- Carries two inductive limit switches beside a hinge of a welding positioner. One piece serves the lift hinge, one the tilt hinge: 24 a year.
- Datum: the hinge's axis.
- Switches: M18 x 1, parallel to the axis, in a straight row 50 mm apart whose middle lies 170 mm from the axis; lock nuts 24 mm across flats on both sides.
- Each must be adjustable by 2 deg either way.
- A cam of 190 mm radius passes 3 mm from the sensing faces.
- Mounting face at the lift hinge: flat from radius 110 to 130, round a boss that stands 5 mm proud and is welded to that face. At the tilt hinge: flat from radius 90 to 130.
- No working load; knocks and spatter.

Both hinges offer a flat face out to radius 130, so one shape can serve both. The plate starts at 118 mm, which clears the proud boss by 8 mm and leaves a lap for welding, 12 mm at its middle. It ends at 200 mm, past the switches.

The boss's weld seam sets that edge. A start at 112 mm would clear the boss itself, but a 5 mm fillet reaches radius 115, 3 mm under such a plate, which would rock on it. From 118 mm the plate clears the seam by 3 mm and lies flat, and its edge needs no bevel.

Two slots, 19 mm wide, take the M18 bodies. They let each switch move 6 mm either way along the tangent, and 6 / 170 is 2 deg. The 24 mm nuts still bear on both sides of a slot.

At 100 mm wide, the plate keeps 9.5 mm outside each slot and 19 mm between them. I use 8 mm S355: stiff enough to hold the 3 mm sensing gap after a knock, and weldable to the hinge. It is laser-cut, with the outer corners rounded to 10 mm.

CAD program (CadQuery, mm):

```python
"""Switch plate."""

import cadquery as cq

SIDES = (-1, 1)
PLAY = 0.5
SWITCH_R = 170
SWITCH_PITCH = 50
SWITCH_D = 18
SWITCH_PLATE_R, SWITCH_PLATE_W, SWITCH_PLATE_T, SWITCH_SET = (118, 200), 100, 8, 6  # starts clear of the seam round the lift hinge's boss; each switch can be set 6 either way, which is 2 degrees

SWITCH_AT = [(SWITCH_R, s * SWITCH_PITCH / 2) for s in SIDES]

near, far = SWITCH_PLATE_R
slot_w = SWITCH_D + 2 * PLAY

slots = (
    cq.Workplane("XY")
    .pushPoints(SWITCH_AT)
    .slot2D(2 * SWITCH_SET + slot_w, slot_w, 90)
    .extrude(SWITCH_PLATE_T)
)

result = (
    cq.Workplane("XY", origin=(near, 0, 0))
    .box(far - near, SWITCH_PLATE_W, SWITCH_PLATE_T, centered=(False, True, False))
    .edges("|Z and >X")
    .fillet(10)
    .cut(slots)
)
```
